This wheel takes the first reduction, 5.67:1, in a servo gearbox built 20,000 times a year. Its mate is a nine-tooth brass pinion of module 0.3, 20°, profile shift +0.5, on an axis 9.0 mm away, running at up to 20,600 rpm in grease; the wheel passes about 0.08 N·m at stall, in both directions, to a steel pinion whose ground seat, 3.225 mm in diameter, is pressed into it from above. Taking z from the brass flange that it rests on, another wheel turns above z 1.6; on the side away from the motor a 6.6 mm shaft stands 11.2 mm from its axis, and the walls leave a width of 16.1 mm.

Nine teeth times 5.67 makes 51. The tight neighbour is the 6.6 mm shaft: it leaves a radius of 11.2 − 3.3 = 7.9 mm. An unshifted wheel would reach 7.95 mm and hit it. With a shift of −0.5 the tip diameter is 15.56 mm, which clears the shaft by 0.12 mm, and the sum with the pinion's +0.5 keeps the centres at 9.0 mm.

The teeth are thinned by 0.07 mm, so that they still run when moulded seats scatter. At this first stage that play hardly shows at the output.

The wheel is a plain disc 1.3 mm thick, turned, hobbed and case-hardened. Tooth force is only about 12 N, so the width is ample, and the wheel above stays clear. The 3.2 mm bore is ground after hardening and is 0.025 mm tight on the pinion's seat. A 0.3 mm lead-in on the upper side starts the press.

The part in FreeCAD (millimetres):

```python
"""First gear."""

import math
import FreeCAD as App
import Part
from FreeCAD import Vector

LEAD_IN = 0.3


class Teeth:
    def __init__(self, module, count, shift, tip, backlash=0.0, pressure=20):
        self.module = module
        self.count = count
        self.shift = shift
        self.tip = tip
        self.backlash = backlash
        self.pressure = pressure


WHEEL_1 = Teeth(0.3, 51, -0.5, 15.56, 0.07)
DEDENDUM, HOB_TIP_R = 1.25, 0.38  # in modules
WHEEL_1_T = 1.3
WHEEL_1_BORE = 3.2


def polar(radius, angle):
    return Vector(radius * math.cos(angle), radius * math.sin(angle), 0)


def spline(points):
    curve = Part.BSplineCurve()
    curve.interpolate(points)
    return curve.toShape()


def involute(teeth, inner_d):
    """Radius and angle from the tooth's middle, along a flank from that diameter to the tip."""
    pressure, pitch_r = math.radians(teeth.pressure), teeth.module * teeth.count / 2
    thickness = teeth.module * (math.pi / 2 + 2 * teeth.shift * math.tan(pressure)) - teeth.backlash
    radii = [(inner_d + (teeth.tip - inner_d) * (k / 5) ** 1.5) / 2 for k in range(6)]
    rolls = [math.acos(min(pitch_r * math.cos(pressure) / r, 1)) for r in radii]
    return [(r, thickness / (2 * pitch_r) + math.tan(pressure) - pressure - math.tan(a) + a) for r, a in zip(radii, rolls)]


def root_fillet(teeth):
    """Radius and angle from the tooth's middle, along the curve that the hob's round tip leaves, from the root to the flank."""
    pressure, pitch_r, tip_r = math.radians(teeth.pressure), teeth.module * teeth.count / 2, HOB_TIP_R * teeth.module
    depth = (DEDENDUM - teeth.shift) * teeth.module - tip_r
    land = teeth.module * (math.pi / 4 - (DEDENDUM - HOB_TIP_R) * math.tan(pressure)) - tip_r / math.cos(pressure) + teeth.backlash / 2
    points = []
    for normal in (math.radians(a) for a in (90, 55, 35, 25, teeth.pressure)):
        rolled = depth / math.tan(normal)
        x, y = rolled + tip_r * math.cos(normal), pitch_r - depth - tip_r * math.sin(normal)
        points.append((math.hypot(x, y), math.pi / teeth.count - math.atan2(x, y) + (rolled - land) / pitch_r))
    return points


def toothed(teeth):
    """The section of a gear, its first tooth on +x."""
    root = root_fillet(teeth)
    flank = involute(teeth, 2 * root[-1][0])
    pitch, edges = 2 * math.pi / teeth.count, []
    for turn in (n * pitch for n in range(teeth.count)):
        rising = [polar(r, turn - a) for r, a in flank]
        falling = [polar(r, turn + a) for r, a in reversed(flank)]
        edges.append(spline(rising))
        edges.append(Part.Arc(rising[-1], polar(teeth.tip / 2, turn), falling[0]).toShape())
        edges.append(spline(falling))
        down = [polar(r, turn + a) for r, a in root[-2::-1]]
        up = [polar(r, turn + pitch - a) for r, a in root[:-1] + flank[:1]]
        edges.append(spline([falling[-1]] + down + up))
    return Part.Face(Part.Wire(edges))


def seat(diameter, depth):
    """A flat-bottomed hole with its lead-in; the mouth is at z = 0."""
    hole = Part.makeCylinder(diameter / 2, depth, Vector(0, 0, -depth))
    lead_in = Part.makeCone(diameter / 2, diameter / 2 + LEAD_IN, LEAD_IN, Vector(0, 0, -LEAD_IN))
    return hole.fuse(lead_in).removeSplitter()


teeth = WHEEL_1
width = WHEEL_1_T
bore = WHEEL_1_BORE

wheel = toothed(teeth).extrude(Vector(0, 0, width))
wheel = wheel.cut(seat(bore, width).translated(Vector(0, 0, width)))

result = wheel
Part.show(result)
```
